In a rack switch, two half-width processor modules sit side by side under a shelf. This part carries the inner edge of the left one and lets cooling air cross to the right one.

Positions: x from the plane that backs the module's guide, positive away from the module; y back from the faceplates' stop; z up from the module's underside.

- The moulded guide grips with six pairs of hooks, 8 mm long and 5.2 mm high over each pair, centred at z = 0.6 and y = 180.3 ± 50, ± 120 and ± 134. They catch 1.46 mm behind x = 0.
- The shelf's underside is at z = 45.2, with countersunk M3 holes at x = -12.6, y = 41.8, 181.8 and 321.8.
- A nut rail behind has M3 threads at y = 26.8, z = 8.4 and 32.4. It passes on 50 N toward the front.
- Heat sinks slide past below z = -4.6.
- Open area for air: at least 6,000 mm².
- Yearly need: 2,000.

The divider hangs from the shelf, because the heat sinks below leave nothing to stand on. An L of 1.21 mm galvanised steel, punched and folded, does this: a flange reaches 19 mm over the module and has three drawn M3 collars for the shelf's screws.

The hooks catch at 1.46 mm, so this sheet leaves them 0.25 mm of play. Their six holes are 9.2 × 5.3 mm. The lower edge lies at z = -3.5, which leaves a 1.46 mm strip under the holes, wider than the sheet is thick, and still clears the heat sinks by 1.1 mm.

Four windows of 69 × 26 mm open 7,176 mm² to the air, with 8 mm posts between them. They stop short of the front, where solid sheet takes two countersunk screws into the nut rail. Those share the 50 N, 25 N each, and their heads lie flush on the module's side.

The model, in CadQuery:

```python
"""Left divider. x is the brief's; y starts 8.21 mm in front of the faceplates' stop, z 124.6 mm below the module's underside."""

import cadquery as cq

T, BEND_R = 1.21, 1.2                        # 18 gauge steel throughout
BEND, HALF_T = T + BEND_R, T / 2
M3 = 3
CSK_D = 5.5
CSK_HOLE = 3.7
COLLAR_H = 1.1
CARD_W, CARD_H, SUPERVISOR_W, SUPERVISOR_H = 398, 38.8, 198.6, 44
HALF_X = (CARD_W - SUPERVISOR_W) / 2         # middle of each processor module (supervisor), off the line midway between the two
CARD_GAP = 1.2
SLOT_Z = [4.6 + (CARD_H + CARD_GAP) * i for i in range(4)]
WALL_IN = 5
BOSS_Y = 25
BOSS_HALF = 3
WALL_FRONT = BOSS_Y + BOSS_HALF + 0.3
RAIL_SCREW_Y = 35
SHELF_Z, SHELF_END = SLOT_Z[3] + SUPERVISOR_H + CARD_GAP, 348.5
GUIDE_Y = 188.5
HOOK_Y = (-134, -120, -50, 50, 120, 134)
HOOK_L = 8
HOOK_H = 5.2
AIR_Y, AIR_L, AIR_H = [77.5 + 77 * i for i in range(4)], 69, 26
DIVIDER_Z, DIVIDER_FLANGE = SLOT_Z[3] - 3.5, 19
DIVIDER_X = HALF_X - SUPERVISOR_W / 2 + WALL_IN
DIVIDER_SCREWS = [(DIVIDER_X - 18, y) for y in (50, 190, 330)]
CENTRE_SCREW_Z = (133, 157)

# Wall and flange, bent from one sheet
sheet = (
    cq.Workplane("XZ", origin=(0, SHELF_END, 0))
    .moveTo(0, DIVIDER_Z)
    .lineTo(T, DIVIDER_Z)
    .lineTo(T, SHELF_Z - BEND)
    .tangentArcPoint((-BEND_R, SHELF_Z), relative=False)
    .lineTo(-DIVIDER_FLANGE, SHELF_Z)
    .lineTo(-DIVIDER_FLANGE, SHELF_Z - T)
    .lineTo(-BEND_R, SHELF_Z - T)
    .tangentArcPoint((0, SHELF_Z - BEND), relative=False)
    .close()
    .extrude(SHELF_END - 38)
)

# The wall runs further forward than the flange
wall = cq.Workplane("XY", origin=(0, WALL_FRONT, DIVIDER_Z)).box(
    T, SHELF_END - WALL_FRONT, SHELF_Z - BEND - DIVIDER_Z, centered=False
)

# Holes for the hooks of the card guides, and the air windows above them
hooks = (
    cq.Workplane("YZ")
    .pushPoints([(GUIDE_Y + y, SLOT_Z[3] + HALF_T) for y in HOOK_Y])
    .rect(HOOK_L + 1.2, HOOK_H + 0.1)
    .extrude(T, both=True)
)
air = (
    cq.Workplane("YZ")
    .pushPoints([(y, SLOT_Z[3] + 21) for y in AIR_Y])
    .rect(AIR_L, AIR_H)
    .extrude(T, both=True)
)

# Drawn and tapped M3 collars, under the flange
collars = (
    cq.Workplane("XY", origin=(0, 0, SHELF_Z - T))
    .pushPoints(DIVIDER_SCREWS)
    .circle((M3 + T) / 2)
    .extrude(-COLLAR_H)
)

result = (
    sheet.union(wall)
    .cut(hooks)
    .cut(air)
    .union(collars)
    .copyWorkplane(cq.Workplane("XY", origin=(0, 0, SHELF_Z)))
    .pushPoints(DIVIDER_SCREWS)
    .hole(M3, T + COLLAR_H)
    # Seats for the heads of screws
    .copyWorkplane(cq.Workplane("ZY"))
    .pushPoints([(z, RAIL_SCREW_Y) for z in CENTRE_SCREW_Z])
    .cskHole(CSK_HOLE, CSK_D, 90)
)
```
